The rear face of a battery cart's centre deck closes three bays, side by side. One is needed a year. Positions are from the cart's middle and the floor, with the cart on a crossing, where it stands on its wheel flanges; on the track it runs 20 lower.

- It welds to a deck plate whose underside is at 590, and ends flush with the splices at ±1,370. It stays at least 40 above the floor.
- Two drawers, centred at ±904, pass through it. Each is 838 wide with square lower corners, and reaches from 76 to 463 high.
- A control cabinet, 780 × 370 and centred at height 273, stands in the middle opening. Its cover is 870 × 430, on four M8 screws at ±420 and 160 above and below that centre.
- Bay floors, tops at 76, weld to its inner side. A drawn battery drawer presses 2.1 kN on the floor at 408 either side of the drawer's centre.
- Charging gas must leave at the very top of both outer bays.

This is a large flat face with openings, so I laser-cut it from 8 mm S235 and weld it in. It is 2,740 × 540 mm.

The drawer openings are 846 × 394, which leaves 4 mm beside each slide. Their corners have a radius of only 2, because one over 4 would foul the slide's square corner. The middle opening is 810 wide, with 15 mm each side of the cabinet.

Under each opening a strip 26 mm high remains. The drawer's load comes down 15 mm from the opening's end: 2,100 × 15 / 901 = 35 MPa in the strip alone, without help from the floor.

As drawn, the skin misses its floor clearance. Its lower edge is 50 above the floor on a crossing but only 30 on the track, where 40 is asked. The edge must rise to 60. That leaves a strip 16 mm high, with 2,100 × 15 / 341 = 92 MPa, which S235 still bears. The splices and cross beams that it meets also reach down to 50, so trimming the skin doesn't give them the 40.

Six slots of 110 × 12 over each drawer end 6 mm under the deck, so little gas can collect above them. The cover's M8 threads are cut in the plate after welding, when it has stopped moving.

The model, in OpenSCAD:

```openscad
// Rear skin, drawn flat: x runs from the cart's middle, y up from the floor, and z inward from the outer face.

$fn = 96;

DECK_Z = 600;
CLEARANCE = 50;
DECK_T = 10;
SKIN_T = 8;
SPLICE_T = 20;
UNDER_Z = DECK_Z - DECK_T;
BOX_X = 1275;
NOTCH_X = 1465;
SPLICE_X = (BOX_X + NOTCH_X) / 2;
CROSS_X = 450;
CAB_Z = 273;
BAY_X = (CROSS_X + SKIN_T + SPLICE_X - SPLICE_T) / 2;
PORT_W = 810;
DRAWER_PORT_W = 846;
PORT_Z0 = 76;
PORT_Z1 = 470;
COVER_SCREWS = [for (u = [-1, 1], v = [-1, 1]) [u * 420, v * 160]];  // M8
// six slots at the very top of each outer bay
GAS_VENT = [110, 12];
GAS_VENT_PITCH = 140;
GAS_VENT_Z = UNDER_Z - 12;

PORT_XS = [BAY_X, -BAY_X, 0];  // battery, power pack, main cabinet

// A rectangle between two corners.
module span(u0, u1, v0, v1) {
    translate([u0, v0]) square([u1 - u0, v1 - v0]);
}

module circles(points, diameter) {
    for (p = points) translate(p) circle(d = diameter);
}

module rounded_rect(w, h, r) {
    offset(r = r) square([w - 2 * r, h - 2 * r], center = true);
}

module slot(length, width) {
    hull()
        for (s = [-1, 1])
            translate([s * (length - width) / 2, 0]) circle(d = width);
}

linear_extrude(height = SKIN_T)
difference() {
    span(-SPLICE_X, SPLICE_X, CLEARANCE, UNDER_Z);

    translate([PORT_XS[2], CAB_Z]) {
        rounded_rect(PORT_W, PORT_Z1 - PORT_Z0, SKIN_T);
        circles(COVER_SCREWS, 8);
    }

    for (x = [PORT_XS[0], PORT_XS[1]]) {
        translate([x, CAB_Z])
            rounded_rect(DRAWER_PORT_W, PORT_Z1 - PORT_Z0, 2);
        for (i = [0:5])
            translate([x + (i - 2.5) * GAS_VENT_PITCH, GAS_VENT_Z])
                slot(GAS_VENT[0], GAS_VENT[1]);
    }
}
```
